This part closes a rotating air cylinder (0.9 MPa), guides its 20 mm rod, stops the piston and carries the chuck's jaw head, which pulls forward with 2.8 kN; 400 a year. Barrel and jaw head are 95 mm across. From the barrel's front face, the bore behind is 68 mm, narrowed to 63 by a liner from 29 mm back; opening air enters 27 mm back, the piston must stop 31 mm back, and the barrel has six M5 threads on radius 40.5 from 30 degrees and a 6 mm dowel at 60, which runs on through the flange into the jaw head. The jaw head seats 12 mm ahead with a 68 x 2.5 spigot and four M6 screws on radius 27.5 from 45 degrees, while a draw head on the rod, with four 6 mm fins at 0, 90, 180 and 270 degrees, comes back to 6 mm ahead, 55 mm across there and widening at 45 degrees.

Rod, barrel and jaw head must share one axis, so the spigot, bush seat and seal grooves are turned in one chucking from C45. The jaw head's recess opens the other way, so it is turned in a second chucking, with the spigot held in soft jaws bored in place, and must run true to the spigot within 0.02 mm.

Inside the cylinder the body shrinks to 60 mm, so opening air can pass between it and the liner. Its end is a 36 mm pad, 1 mm proud. The piston stops on that pad, and air still reaches the rest of its face.

The bore takes a bronze bush 24 mm across and 16 mm long, then a rod seal, then a 28 mm wiper against dust. An O-ring groove seals the 68 mm spigot.

The flange is 12 mm thick. Opening air on the 68 mm bore, less the rod, pushes it forward with 3.0 kN, a little more than the jaw head's pull. Six sunk M5 screws share that at 0.5 kN each. The front recess centres the jaw head, with four M6 threads in its floor. That floor would foul the returning fins, so four pockets, 11 mm wide and 4 mm deep, let them in with 0.7 mm to spare.

CAD program (OpenSCAD, mm):

```openscad
// Cylinder cap. Z runs forward from the pad that stops the piston, 31 behind the barrel's front face.

$fn = 96;
eps = 0.01;

PITCH = [[3, 0.5], [4, 0.7], [5, 0.8], [6, 1.0], [8, 1.25], [10, 1.5]];
CLEAR = [[3, 3.4], [4, 4.5], [5, 5.5], [6, 6.6], [8, 9], [10, 11]];
CBORE = [[5, 9.5], [6, 11], [8, 14], [10, 17.5]];
SLIP = 0.03;
SPIGOT_PLAY = 0.04;
LEAD = 0.5;  // lead-in chamfer

function polar(r, angle) = [r * cos(angle), r * sin(angle)];

function circle_of(count, r, first = 0) =
    [for (k = [0 : count - 1]) polar(r, first + 360 * k / count)];

function unit(v) = v / norm(v);

function reversed(points) = [for (i = [len(points) - 1 : -1 : 0]) points[i]];

// [radius, z] points from [z, diameter] or [z, diameter, chamfer] corners; face is the way that the end faces run.
function chamfered(corners, face) =
    let (spots = [for (c = corners) [c[1] / 2, c[0]]], last = len(corners) - 1)
    [for (i = [0 : last])
        let (
            here = spots[i],
            before = i == 0 ? here + [face, 0] : spots[i - 1],
            after = i == last ? here + [face, 0] : spots[i + 1]
        )
        each (len(corners[i]) > 2
            ? [for (near = [before, after]) here + unit(near - here) * corners[i][2]]
            : [here])];

function outside(corners) = chamfered(corners, -1);

function inside(corners) = chamfered(corners, 1);

DOWEL_D = 6;
FLANGE_X = 154;
FLANGE_T = 12;
NOSE_D = 95;
BARREL_X = FLANGE_X + FLANGE_T;
BARREL_L = 84;
BARREL_WALL = 20;
BARREL_BORE = 68;
STROKE = 15;
LINER_X = BARREL_X + BARREL_WALL;
ROD_D = 20;
PISTON_L = 18;
ROD_X = LINER_X + PISTON_L;
GLAND_X = ROD_X + STROKE;
RING_X = BARREL_X + BARREL_L;
RING_T = 12;
HEAD_X = RING_X + RING_T;
GLAND_SEAT = RING_X - GLAND_X;
GLAND_L = HEAD_X - GLAND_X;
GLAND_SPIGOT = 10;
HEAD_SPIGOT_D = 68;
HEAD_SPIGOT_L = 2.5;
HEAD_BORE = 38;
BUSH_D = 24;
BUSH_L = 16;
WIPER_D = 28;
WIPER_L = 5;
GLAND_FLOOR = GLAND_L - HEAD_SPIGOT_L - 0.2;
GLAND_OUT = outside([
    [0, 36], [1, 36],
    [1, 60, LEAD], [GLAND_SEAT - GLAND_SPIGOT, 60],
    [GLAND_SEAT - GLAND_SPIGOT, BARREL_BORE - SPIGOT_PLAY, LEAD], [GLAND_SEAT, BARREL_BORE - SPIGOT_PLAY],
    [GLAND_SEAT, NOSE_D, LEAD], [GLAND_L, NOSE_D, LEAD]
]);
GLAND_IN = inside([
    [0, BUSH_D, LEAD], [BUSH_L, BUSH_D],
    [BUSH_L, ROD_D + 0.3], [GLAND_SEAT - WIPER_L, ROD_D + 0.3],
    [GLAND_SEAT - WIPER_L, WIPER_D], [GLAND_SEAT, WIPER_D, 0.3],
    [GLAND_SEAT, HEAD_BORE], [GLAND_FLOOR, HEAD_BORE, LEAD],
    [GLAND_FLOOR, HEAD_SPIGOT_D], [GLAND_L, HEAD_SPIGOT_D, LEAD]
]);
GLAND_SEAL = [64, GLAND_SEAT - 7, 3.3];  // root diameter, start, width
ROD_SEAL = [24, 19.5, 3.3];
GLAND_HOLES = circle_of(6, 40.5, 30);
GLAND_CBORE_DEPTH = 5.5;
NOSE_DOWEL = polar(40.5, 60);
JAWS = [0, 90, 180, 270];
HEAD_HOLES = circle_of(4, 27.5, 45);
HEAD_TAP = 12;
FIN_WAY_W = 11;
HEEL_WAY_R = 33;  // pockets in the cylinder cap for the fins' heels
HEEL_WAY_DEPTH = 4;

module tube(bore, d, z, length) {
    translate([0, 0, z])
        rotate_extrude()
            translate([bore / 2, 0])
                square([(d - bore) / 2, length]);
}

module drill(d, depth) {
    translate([0, 0, -depth])
        cylinder(d = d, h = depth + eps);
}

module lead_in(d) {
    r = d / 2 + LEAD;
    translate([0, 0, -r])
        cylinder(r1 = 0, r2 = r + eps, h = r + eps);
}

function core_depth(m, depth) = depth + 1.6 * lookup(m, PITCH);

module tapped(m, depth) {
    drill(m, depth);
    drill(m - lookup(m, PITCH), core_depth(m, depth));
}

module counterbored(m, seat, depth) {
    drill(lookup(m, CBORE), seat);
    drill(lookup(m, CLEAR), depth);
}

module heel_way() {
    hull() {
        circle(d = FIN_WAY_W);
        translate([HEEL_WAY_R - FIN_WAY_W / 2, 0])
            circle(d = FIN_WAY_W);
    }
}

module cap() {
    difference() {
        rotate_extrude()
            polygon(concat(GLAND_OUT, reversed(GLAND_IN)));

        tube(GLAND_SEAL[0], NOSE_D, GLAND_SEAL[1], GLAND_SEAL[2]);
        tube(ROD_D, ROD_SEAL[0], ROD_SEAL[1], ROD_SEAL[2]);

        translate([0, 0, GLAND_FLOOR - HEEL_WAY_DEPTH])
            linear_extrude(HEEL_WAY_DEPTH + eps)
                for (angle = JAWS)
                    rotate(angle)
                        heel_way();

        for (p = GLAND_HOLES)
            translate([p[0], p[1], GLAND_L])
                counterbored(5, GLAND_CBORE_DEPTH, RING_T + eps);

        for (p = HEAD_HOLES)
            translate([p[0], p[1], GLAND_FLOOR])
                tapped(6, HEAD_TAP);

        translate([NOSE_DOWEL[0], NOSE_DOWEL[1], GLAND_L]) {
            drill(DOWEL_D + SLIP, RING_T + eps);
            lead_in(DOWEL_D);
        }
    }
}

cap();
```
